Under a wood stove's hearth, a steel tray holds the ash drawer, and combustion air flows above and behind it. One part must keep air and ash apart, stop the drawer at the back and keep it from tipping when pulled out.

Datum: tray floor z = 0, door face y = 0, centreline x = 0.

- Tray walls: inner faces at x = ±236.1, with 1.9 mm inside radius at the floor.
- Drawer: 67 mm high; its back stops at y = 428.
- Hearth's underside: z = 124. Air needs most of the height above the drawer.
- Ash chute: 76.2 mm outside, centred at x = 0, y = 204, ending at z = 69.8.
- A screw at x = 112, y = 66 is driven from below with a slim driver.
- A removable front lid lies against y = 38, with two 4.2 mm tapping screws at x = ±200, z = 82.
- 1,000 a year.

One sheet with two folds covers all three jobs. It is 1.9 mm DC01, laser-cut, and welded between the tray's walls, so it is 472.2 mm wide.

The flat part's underside is at z = 69. That is 2 mm above the drawer: enough to slide, too little for it to tip far. It also leaves 53 mm of height for air. At the back the sheet turns down 69 mm to the tray's floor, which closes off the ash space and gives the drawer its stop. The two lower corners are chamfered 1.9 mm to clear the tray's bends.

At the front a 19 mm rim turns up, with two 3.2 mm pilot holes for the lid's screws. The chute passes a 77.2 mm hole with 0.5 mm all round, and a 10 mm hole admits the driver. Both leak a little air, which I accept.

The part in FreeCAD (millimetres):

```python
"""Air box floor. Parts the combustion air from the ash. It keeps the drawer from tipping, and its back wall stops it.

Here z = 0 is the flat part's underside, 69 above the tray's floor; x and y are the brief's."""

import FreeCAD as App
import Part
from FreeCAD import Vector

GA14 = 1.9
TAPPER_PILOT = 3.2
BOX_Y = 38
CHUTE_D = 76.2
CHUTE_Y = 204
TRAY_X = 238
TRAY_Z = 294
TRAY_BACK = 430
DRAWER_H = 67
AIR_Z, AIR_RIM, LID_SCREWS = TRAY_Z + GA14 + DRAWER_H + 2, 19, [(-200, 13), (200, 13)]
DAMPER_X = 112
DAMPER_Y = 66

stop, foot = TRAY_BACK - GA14, TRAY_Z + GA14 - AIR_Z
side = TRAY_X - GA14


def bend(start, end, centre):
    """An arc from start to end about centre."""
    outward = (start + end) * 0.5 - centre
    outward.normalize()
    middle = centre + outward * start.distanceToPoint(centre)
    return Part.Arc(start, middle, end).toShape()


points = [
    Vector(-side, y, z)
    for y, z in [
        (BOX_Y, AIR_RIM),
        (BOX_Y, 2 * GA14),
        (BOX_Y + 2 * GA14, 0),
        (stop - GA14, 0),
        (stop, -GA14),
        (stop, foot),
        (TRAY_BACK, foot),
        (TRAY_BACK, -GA14),
        (TRAY_BACK - 2 * GA14, GA14),
        (BOX_Y + 2 * GA14, GA14),
        (BOX_Y + GA14, 2 * GA14),
        (BOX_Y + GA14, AIR_RIM),
    ]
]
front = Vector(-side, BOX_Y + 2 * GA14, 2 * GA14)
back = Vector(-side, stop - GA14, -GA14)
bends = {1: front, 3: back, 7: back, 9: front}  # first point of each bend: its centre

edges = []
for i, start in enumerate(points):
    end = points[(i + 1) % len(points)]
    if i in bends:
        edges.append(bend(start, end, bends[i]))
    else:
        edges.append(Part.LineSegment(start, end).toShape())
floor = Part.Face(Part.Wire(edges)).extrude(Vector(2 * side, 0, 0))

corners = [e for e in floor.Edges if e.BoundBox.ZMax < foot + 0.01 and e.BoundBox.XLength < 0.01]
floor = floor.makeChamfer(GA14, corners)  # clears the tray's bends

floor = floor.cut(Part.makeCylinder((CHUTE_D + 1) / 2, GA14, Vector(0, CHUTE_Y, 0)))
floor = floor.cut(Part.makeCylinder(10 / 2, GA14, Vector(DAMPER_X, DAMPER_Y, 0)))  # for the driver of the damper's screw
for x, z in LID_SCREWS:
    floor = floor.cut(Part.makeCylinder(TAPPER_PILOT / 2, GA14, Vector(x, BOX_Y, z), Vector(0, 1, 0)))

result = floor
Part.show(result)
```
